Under a pool-cleaning robot, suction has to be kept close to the intake. This piece closes one long side of the suction area, between the chassis and the pool floor.

Requirements:
- The chassis floor is flat, 2.5 mm thick, with its underside 14 mm above the pool floor.
- Five 4.6 mm holes stand in a line at 50 mm pitch; the middle one is the datum.
- A gap of 5 mm must stay over the pool floor, so that leaves get in.
- Seals across the ends stand between 123 and 131 mm from the datum. This piece must cover their full width.
- On the front side, a hollow post 24 mm wide opens in the floor's underside near each end of this piece. Its middle is 126 mm along from the datum and 8 mm toward the intake.
- Pebbles and drain covers higher than 5 mm pass under it at 0.2 m/s, in both directions.
- It is fitted from below without tools or loose fasteners.
- Chlorinated water to 30 °C.
- Yearly need: 120,000.

Because the lip must fold over pebbles and spring back, the piece is soft, moulded in TPE. It is 262 mm long, which takes it to the outer edge of both end seals. On the front side its ends lie partly over the hollow posts, and there some water gets in over the end seals. The way through is about 110 mm² at each end. The 5 mm gap all round the suction area is about 3,300 mm², so this adds 7% at most and is accepted.

A base 8 mm wide and 1.8 mm thick lies against the chassis. From one edge a lip hangs 9 mm down, which leaves the 5 mm gap. The lip thins from 1.8 mm at the base to 1.2 mm at its tip, so the bend spreads along it and isn't all at the root.

Eight slits, 1.5 mm wide, divide the lip into nine tabs. A pebble lifts one or two of them while the others keep the suction in. The slits stop short of the base, which stays whole.

Five plugs are moulded on. Each has a 4.5 mm neck and a tapered 6 mm head that is pulled through its hole and catches on the far side of the 2.5 mm floor. A bare head would leave nothing to pull by: it jams with its tip 1.1 mm into the hole, 1.4 mm short of the far side. So each head has a tail on its tip, 8 mm long and 3 mm thick at its end, which then stands 6.6 mm out of the hole for fingers to grip inside the chassis. The material is soft enough for the heads to strip out of the mould without slides.

CAD program (build123d, mm):

```python
"""Long strip."""

import math
from build123d import *

WALL = 2.5
FLOOR_Z = 14
STRIP_LIFT = 5
LONG_STRIP = (262, 9, 50, 5)
PLUG_D = 4.6
TAIL_D, TAIL_L = 3, 8  # on each plug's tip, for fingers to pull by


def spaced(count, pitch):
    return [(k - (count - 1) / 2) * pitch for k in range(count)]


def outline(corners, inset=0):
    """A closed wire through corners (x, y) or (x, y, radius), moved inward by inset."""
    points = [Vector(*c[:2]) for c in corners]
    hand = math.copysign(1, sum(a.cross(b).Z for a, b in zip(points, points[1:] + points[:1])))
    bends = []
    for k, corner in enumerate(corners):
        a, b = (points[k] - points[k - 1]).normalized(), (points[(k + 1) % len(points)] - points[k]).normalized()
        at = points[k] + Vector(-a.Y - b.Y, a.X + b.X) * (hand * inset / (1 + a.dot(b)))
        turn = math.atan2(a.cross(b).Z, a.dot(b))
        radius = corner[2] - inset * math.copysign(1, turn * hand) if corner[2:] and corner[2] else 0
        run = radius * math.tan(abs(turn) / 2)
        bends.append([at - a * run, at + (b - a).normalized() * radius * (1 / math.cos(turn / 2) - 1), at + b * run] if radius > 0.4 else [at])
    edges = []
    for bend, following in zip(bends, bends[1:] + bends[:1]):
        edges += [Edge.make_three_point_arc(*bend)] if len(bend) == 3 else []
        edges += [Edge.make_line(bend[-1], following[0])] if (bend[-1] - following[0]).length > 1e-6 else []
    return Wire(edges)


def turned(corners):
    """A section (radius, z) revolved about z."""
    return Solid.revolve(Plane((0, 0, 0), x_dir=(0.6, 0.8, 0), z_dir=(0.8, -0.6, 0)) * Face(outline(corners)), 360, Axis.Z)


def plug(at, z0, z1):
    """A rubber plug that is pulled through a hole by its tail, and catches at z1."""
    return Pos(*at) * turned([(0, z0), (PLUG_D / 2 - 0.05, z0), (PLUG_D / 2 - 0.05, z1), (3, z1), (3, z1 + 0.8), (1.6, z1 + 3), (TAIL_D / 2, z1 + 3 + TAIL_L), (0, z1 + 3 + TAIL_L)])


def strip(length, tabs, pitch, plugs):
    with BuildPart() as skirt:
        with BuildSketch(Plane.YZ):
            Polygon((-4, 0), (-4, -1.8), (2.2, -1.8), (2.8, STRIP_LIFT - FLOOR_Z), (4, STRIP_LIFT - FLOOR_Z), (4, 0), align=None)
        extrude(amount=length / 2, both=True)
        with Locations((0, 3, -FLOOR_Z / 2 - 3)), GridLocations(length / tabs, 0, tabs - 1, 1):
            Box(1.5, 4, FLOOR_Z, mode=Mode.SUBTRACT)
        add([plug((x, 0), -1, WALL) for x in spaced(plugs, pitch)])
    return skirt.part


result = strip(*LONG_STRIP)
```
